An optical encoder has its own small shaft, driven by the motor through an Oldham coupling. I'd like you to design that shaft. Its front end is z 0, apart from whatever engages the coupling.

Ahead of it floats the coupling's slider: 22 across, 4.8 thick, its rear face at z −0.4. Two opposite notches in it, open outward from radius 4.2, take drivers 4 mm wide, which sprung fingers hold free of backlash. Engagement is blind. Two bearings, 8 × 16 × 5, sit at z 2.9 to 7.9 and 9.9 to 14.9. The hub of the code disc, bore 6, follows from z 14.9 to 19.9 and must press on the second bearing's inner ring, as it sets the preload. Bearings and hub are bonded on. The chamber round the front end is 24 across. Torque is about 15 N mm, speed 3,000 rpm. The disc must run true. 10,000 a year.

Torque is tiny; running true is what counts. All the rounds are turned in one chucking from 303 stainless, which cuts cleanly and won't rust in a closed chamber that can't be serviced.

The head is 20 across, leaving 2 mm to the chamber wall. From it two tangs, 4 wide and 4.8 long, reach into the slider. Their tips are bevelled at 30° over the last millimetre, so they find the notches unseen. The space between them is bored to 10, which leaves the slider's middle free.

Behind the head a 10 mm shoulder touches only the first bearing's inner ring. The journal is 7.98 and the hub's seat 5.98, each 0.02 under its bore for adhesive. The step between them lies at z 14.6, 0.3 short of the bearing's face. The hub therefore lands on the ring, not on the step, and the preload reaches the bearings.

CAD program (CadQuery, mm):

```python
"""Encoder shaft."""

import math
import cadquery as cq

DRAFT = 1
LEAD_IN = 0.5
REAR_BEARING = (20, 47, 14)  # 6204
ENCODER_BEARING = (8, 16, 5)  # 688
BOND_PLAY = 0.02  # on the diameter of a seat that is bonded
REAR_BEARING_AT = 116
ENCODER_BEARING_AT = 147
STUB_L = 8
COUPLING_D, COUPLING_BORE, TANG_W, TANG_H, TANG_LEAD_IN, TANG_LEAD_ANGLE = 20, 10, 4, 4.8, 1, 30
SLIDER_T = 4.8
SLIDER_FLOAT = 0.4
ENCODER_SPACER_L, HEAD_T, ABUT_D = 2, 2, 10
DISC_HUB_BORE = 6
DISC_HUB_NECK = 1.5
DISC_HUB_T = 1.5
DISC_PILOT_L = 2
WAVE_AT = REAR_BEARING_AT + REAR_BEARING[2]
COUPLING_AT = WAVE_AT + LEAD_IN
SLIDER_AT = COUPLING_AT + STUB_L + SLIDER_FLOAT
SPINDLE_AT = SLIDER_AT + SLIDER_T + SLIDER_FLOAT
DISC_HUB_AT = ENCODER_BEARING_AT + 2 * ENCODER_BEARING[2] + ENCODER_SPACER_L
CODE_DISC_AT = DISC_HUB_AT + DISC_HUB_NECK + DISC_HUB_T


def nose(diameter, z, way, size=LEAD_IN):
    """The chamfered end of a round that runs from z in that direction."""
    return [(diameter / 2 - size, z), (diameter / 2, z + way * size)]


SPINDLE_JOURNAL_D, SPINDLE_D = ENCODER_BEARING[0] - BOND_PLAY, DISC_HUB_BORE - BOND_PLAY
SPINDLE_SHOULDER, SPINDLE_STEP, SPINDLE_L = ENCODER_BEARING_AT - SPINDLE_AT, DISC_HUB_AT - SPINDLE_AT - 0.3, CODE_DISC_AT + DISC_PILOT_L - SPINDLE_AT
SPINDLE = [*nose(SPINDLE_D, SPINDLE_L, -1, 0.3), (SPINDLE_D / 2, SPINDLE_STEP), *nose(SPINDLE_JOURNAL_D, SPINDLE_STEP, -1, 0.3), (SPINDLE_JOURNAL_D / 2, SPINDLE_SHOULDER),
           (ABUT_D / 2, SPINDLE_SHOULDER), (ABUT_D / 2, HEAD_T), (COUPLING_D / 2, HEAD_T), (COUPLING_D / 2, 0)]


def slope(length, angle=DRAFT):
    return length * math.tan(math.radians(angle))


def tangs():
    """The pair of a coupling half, along x, with a lead-in at their tips."""
    flank = [(TANG_W / 2, 0), (TANG_W / 2, TANG_H - TANG_LEAD_IN), (TANG_W / 2 - slope(TANG_LEAD_IN, TANG_LEAD_ANGLE), TANG_H)]
    ring = cq.Workplane("XY").circle(COUPLING_D / 2).circle(COUPLING_BORE / 2).extrude(TANG_H)
    return (
        cq.Workplane("YZ")
        .polyline([*flank, *[(-y, z) for y, z in flank[::-1]]])
        .close()
        .extrude(COUPLING_D, both=True)
        .intersect(ring)
    )


shaft = (
    cq.Workplane("XZ")
    .polyline([(0, SPINDLE_L), *SPINDLE, (0, 0)])
    .close()
    .revolve(360, (0, 0), (0, 1))
    .union(tangs().rotate((0, 0, 0), (0, 0, 1), 90).rotate((0, 0, 0), (0, 1, 0), 180))
)

result = shaft
```
